Background: a mooring eye under a buoy is a 20 mm upright plate that carries two sloping bars in its own plane. Two more bars arrive square to it, one from each side, and each needs a rib to reach the plate.

Measured outward from the plate's middle and up from the eye's centre:
- The plate's face is at 10 mm, and it reaches 344 mm up.
- A 25 mm cheek covers the face up to 100 mm.
- A bush flange, 84 mm across, lies on the cheek out to 40 mm.
- The 38 mm bar's axis ends at 62 out, 105 up, and rises outward at 32.5 degrees from the vertical.

The bar pulls with up to 17.3 kN. A mooring pull of 14.1 kN may also push the eye sideways, toward or away from the rib. It works in sea water, welded to 316 steel. Yearly need: 24.

To weld to 316 and live under water, the rib is 316 too, laser-cut from 20 mm plate.

Its sloping edge follows the bar's inner side for 272 mm, from 344 mm up down to the bar's tip. Its upright edge meets the plate over 243 mm, so the bar's pull shears that joint by at most 17,300 / (243 × 20) = 3.6 MPa. The bar's line passes 200 mm below the joint's middle, so the pull's outward part, 17,300 × sin 32.5° = 9,300 N, also opens the joint's lower end: 9,300 / (243 × 20) + 9,300 × 200 × 6 / (20 × 243²) = 11 MPa, which is still little for 316.

The side push matters more, because it bends the plate below the rib. So the rib does not stop at the cheek. It steps out by the cheek's 25 mm, with 1 mm of clearance over its top, and runs down its face to 50 mm above the eye. The unsupported length is then half of what it would be with a rib that ended at 101.

It stops there because the bush flange reaches 42 mm up, which leaves 8 mm between them. The toe is 8 mm wide.

The part in CadQuery (millimetres):

```python
"""Apex rib. It lies flat: x points outward from the plate's middle, y up from the eye's centre, and z = 0 is the middle of its thickness."""

from math import cos, radians, sin
import cadquery as cq

Z_HULL = 2115  # heights are the buoy's own, until apex_edge() takes them from the eye
HULL_HALF_DEPTH = 465
ROD_R = 785
BOTTOM_PAD_H = 120
Z_BOTTOM_PAD = Z_HULL - HULL_HALF_DEPTH - BOTTOM_PAD_H
BRIDLE_D, BRIDLE_LEAN = 38, 32.5  # a bridle leg is one of the sloping bars; its lean is from the vertical
BRIDLE_START, BRIDLE_LENGTH = 120, 1225  # the bar's start, along its axis from (ROD_R, Z_BOTTOM_PAD), and its length
Z_APEX_TOP, EYE_PLATE_T, APEX_RIB_T = 635, 20, 20
Z_PIN = 290
DOUBLER_T = 25
DOUBLER_TOP = 100
RIB_TOE = 50
EYE_BORE = 33
PIN_D = 31.8
Z_EYE = Z_PIN + (EYE_BORE - PIN_D) / 2  # the pin hangs on the bottom of its sleeve


def bridle_point(along, out=0):
    """Radius and height of a point along a bridle leg, and outward of its axis."""
    s, c = sin(radians(BRIDLE_LEAN)), cos(radians(BRIDLE_LEAN))
    return ROD_R - along * s + out * c, Z_BOTTOM_PAD - along * c - out * s


def apex_edge():
    """Where a leg lies on an apex plate, from the eye: the edge's top, its end at the leg's tip, and the shoulder under that tip."""
    inside, end = -BRIDLE_D / 2, BRIDLE_START + BRIDLE_LENGTH
    top = (Z_BOTTOM_PAD - Z_APEX_TOP - inside * sin(radians(BRIDLE_LEAN))) / cos(radians(BRIDLE_LEAN))
    points = [bridle_point(*point) for point in ((top, inside), (end, inside), (end, 8))]
    return [(r, z - Z_EYE) for r, z in points]


top, tip, shoulder = apex_edge()
plate, doubler, step = EYE_PLATE_T / 2, EYE_PLATE_T / 2 + DOUBLER_T, DOUBLER_TOP + 1

result = (
    cq.Workplane("XY")
    .polyline([(plate, step), (doubler, step), (doubler, RIB_TOE), (doubler + 8, RIB_TOE), shoulder, tip, top, (plate, top[1])])
    .close()
    .extrude(APEX_RIB_T / 2, both=True)
)
```
